This is one of two long beams under a robot floor track; it carries a rail along 4.5 m and stands on five feet, 160 mm wide, at 1,050 mm pitch about its mid-length, with cross members welded to its inner side at the same places. Measured from its axis and mid-length, three rail seats (90 mm wide, 1,480 long, at 1,500 pitch) are welded on top, centred 15 mm outboard, and are drilled and tapped through afterwards: M20 at 38.5 mm outboard and M12 at 15 mm inboard, every 125 mm, plus one 10 mm dowel hole in the M12 row at mid-length. A reference block sits on the outer side, 1,148 mm toward the near end and 55 mm below the axis, with two M6 screws at ±32 mm and two 5 mm dowels at ±46 mm; a wheel 100 mm outboard presses down with up to 87 kN or lifts with up to 65 kN, a side roller can at the same time push the rail inward with up to 55 kN at 134 mm above the axis, and 150 beams are needed a year.

The wheel runs beside the beam, not over it, so the beam is twisted with 87 kN × 100 mm = 8.7 kNm as well as bent. When the wheel lifts while the side roller pushes, both turn the beam the same way, and the twist is 65 kN × 100 mm + 55 kN × 134 mm = 13.9 kNm. That calls for a closed section. I take standard rectangular tube in S355, 200 high, 120 wide, wall 10, sawn to 4,480 mm.

Torsion gives up to 34 MPa. Bending between two feet, taken as a simple span, gives 87 kN × 1,050 / 4 = 22.8 kNm, about 80 MPa in the full section and 100 MPa across the holes in the top wall, and a sag of about 0.4 mm. The side roller adds 55 kN × 1,050 / 4 = 14.4 kNm sideways, about 70 MPa. Even with all the peaks put at one point, that makes about 180 MPa, half of the steel's yield of 355 MPa.

The top wall is drilled before welding with 22, 13.5 and 11 mm holes under the seats' threads and dowel. Drills, taps and reamer then run out into air instead of cutting the tube. The holes go 25 mm deep because the outer row breaks through the tube's rounded corner.

The reference block's M6 threads and dowel holes go straight into the 10 mm side wall, which is thick enough to hold both.

The part in build123d (millimetres):

```python
"""Right beam."""

from collections import namedtuple
from build123d import *

SIDES = (-1, 1)
DOWN = (0, 0, -1)
LEFT = (-1, 0, 0)
FLOOR_T = 20
CROSS_RISER_H = 15
PAD_T = 20
FOOT_T = 20
PAD_Z = FLOOR_T + CROSS_RISER_H
FOOT_Z = PAD_Z + PAD_T
RAIL_L, BED_L = 4500, 4480
BEAM_W, BEAM_H, BEAM_WALL, BEAM_R, BEAM_X = 120, 200, 10, 25, 284
SEAT_T = 21.5
SEAT_X = 299
SEAT_PITCH = 1500  # each rail lies on three lengths of seat, within the mill's travel
SHOULDER = 5  # the rails lie against it, and the racks on it
MID_Y = RAIL_L / 2
SEAT_L, SEATS_Y = BED_L - 2 * SEAT_PITCH, (-SEAT_PITCH, 0, SEAT_PITCH)
BEAM_Z = FOOT_Z + FOOT_T + BEAM_H / 2
BOLT_X, BOLT_PITCH, BOLT_COUNT = 322.5, 125, 36
RACK_BOLT_X = 269
RACK_DOWEL_D = 10
LAND_T = SEAT_T + SHOULDER
BOLTS_Y = [(k - (BOLT_COUNT - 1) / 2) * BOLT_PITCH for k in range(BOLT_COUNT)]  # from the middle of the bed
SEAT_BOLTS_Y = [y for y in BOLTS_Y if abs(y) < SEAT_L / 2]
MARK_Y = 1102
MARK_Z = 120
MARK_BOLT = 32
MARK_DOWEL = 46
PITCH = {4: 0.7, 5: 0.8, 6: 1, 8: 1.25, 10: 1.5, 12: 1.75, 16: 2, 20: 2.5}
CLEAR = {4: 4.5, 5: 5.5, 6: 6.6, 8: 9, 10: 11, 12: 13.5, 16: 17.5, 20: 22}
SINK = 2.24  # ISO 10642 head, in diameters
Holes = namedtuple("Holes", "kind d depth along spots blind", defaults=[False])


def reliefs(table, side, seats=SEATS_Y):
    """Holes in a beam under those of its rail seats, in which drills, taps and bolts run out"""
    return [Holes("drill", CLEAR[row.d], BEAM_R, DOWN, [(x + side * (SEAT_X - BEAM_X), seat + y, BEAM_H / 2) for seat in seats for x, y, _ in row.spots])
            for row in table]


RIGHT_SEAT_HOLES = [
    Holes("tap", 20, SEAT_T, DOWN, [(BOLT_X - SEAT_X, y, SEAT_T) for y in SEAT_BOLTS_Y]),
    Holes("tap", 12, LAND_T, DOWN, [(RACK_BOLT_X - SEAT_X, y, LAND_T) for y in SEAT_BOLTS_Y]),
]
SEAT_DOWEL_HOLES = [Holes("ream", RACK_DOWEL_D, LAND_T, DOWN, [(RACK_BOLT_X - SEAT_X, 0, LAND_T)])]
RIGHT_RELIEFS = reliefs(RIGHT_SEAT_HOLES, 1) + reliefs(SEAT_DOWEL_HOLES, 1, [0])
RIGHT_BEAM_HOLES = [Holes(kind, d, BEAM_WALL, LEFT, [(BEAM_W / 2, MARK_Y - MID_Y + s * y, MARK_Z - BEAM_Z) for s in SIDES])
                    for kind, d, y in (("tap", 6, MARK_BOLT), ("ream", 5, MARK_DOWEL))]
ON_BASE = (Align.CENTER, Align.CENTER, Align.MIN)


def drill(table):
    """Cuts a table of holes."""
    for row in table:
        with Locations(*[Plane(spot, z_dir=row.along) for spot in row.spots]):
            Cylinder((CLEAR[row.d] if row.kind == "sink" else row.d) / 2, row.depth, align=ON_BASE, mode=Mode.SUBTRACT)
            if row.kind == "sink":
                Cone(SINK * row.d / 2, 0, SINK * row.d / 2, align=ON_BASE, mode=Mode.SUBTRACT)
            if row.kind == "tap" and row.blind:
                Cylinder((row.d - PITCH[row.d]) / 2, row.depth + 3 * PITCH[row.d], align=ON_BASE, mode=Mode.SUBTRACT)


plane = Plane.XZ
width = BEAM_W
height = BEAM_H
wall = BEAM_WALL
radius = BEAM_R
length = BED_L
holes = RIGHT_RELIEFS + RIGHT_BEAM_HOLES

with BuildPart() as piece:
    with BuildSketch(plane):
        RectangleRounded(width, height, radius)
        RectangleRounded(width - 2 * wall, height - 2 * wall, radius - wall, mode=Mode.SUBTRACT)
    extrude(amount=length / 2, both=True)
    drill(holes)

result = piece.part
```
